Subject: the fork at the top of a hydraulic leg, six per machine, 720 a year.

Datum is the axis of an 18 pin, which turns in two flanged bushes, 20 outside, with flanges 1 thick. Between the fork's arms sits a block 44.45 wide along the pin; its corners reach 27.4 from the axis. The fork must lean 22 degrees each way about the pin, between another fork's cheeks that are 47 apart.

On the leg's side, a 20 journal passes through the fork in a bush 23 outside and 15 long. The fork swivels on it between two thrust bearings, 35 x 4, one on each side. The inner bearing is held by a disc 36 x 8; allow 0.15 of play.

The load is 15.7 kN push and 11.8 kN pull, reversing with every film effect.

Two cheeks and a bridge in one piece suit an investment casting in steel. At 720 a year that saves hollowing each fork from solid. Only the bridge's two faces and the three bush seats are machined.

The gap is 47: the block, two flanges and about 0.5 of play. The cheeks are 11.4 thick, to hold the bushes. Their necks narrow to 32, so that the fork can lean between the other cheeks.

The bridge's inner face lies 41 from the pin. Bearing, play and disc take up 12.15, which puts the disc's face at 28.85, just beyond the 27.4 that the block's corners can reach.

The bridge is 46 wide and 20 thick. As a simple beam between the cheeks' middles, with the load spread over the bearing, it sees about 161 Nm at full push. Across the 23 bore the section modulus is 1,533 mm³, so the stress is 105 MPa. The eyes see 32 MPa in pull.

CAD program (CadQuery, mm):

```python
"""Rod fork."""

import cadquery as cq

CAP, FORK_GAP = 69.85, 47
LEG_EYE = 18
LEG_NECK = 32
PIN_D = 18
BUSH_WALL = 1
BRIDGE_AT, BRIDGE_T, BRIDGE_W = 41, 20, 46
SWIVEL_BUSH_D = 23
UP = (True, True, False)


def leg_cheek(root):
    """An eye about the pin at the origin, on a neck that reaches to the root."""
    neck = cq.Workplane("YZ").center(0, root / 2).rect(LEG_NECK, abs(root)).extrude(CAP / 2, both=True)
    return cq.Workplane("YZ").circle(LEG_EYE).extrude(CAP / 2, both=True).union(neck)


bridge = cq.Workplane("XY", origin=(0, 0, -BRIDGE_AT - BRIDGE_T)).box(CAP, BRIDGE_W, BRIDGE_T + 6, centered=UP)
gap = (
    cq.Workplane("XY", origin=(0, 0, -BRIDGE_AT))
    .box(FORK_GAP, 2 * CAP, BRIDGE_AT + CAP, centered=UP)
    .edges("|Y")
    .fillet(3)
)
swivel_bore = cq.Workplane("XY", origin=(0, 0, -BRIDGE_AT)).circle(SWIVEL_BUSH_D / 2).extrude(-BRIDGE_T)
pin_bore = cq.Workplane("YZ").circle(PIN_D / 2 + BUSH_WALL).extrude(CAP, both=True)

fork = leg_cheek(-BRIDGE_AT).union(bridge).cut(gap).cut(swivel_bore).cut(pin_bore)

result = fork
```
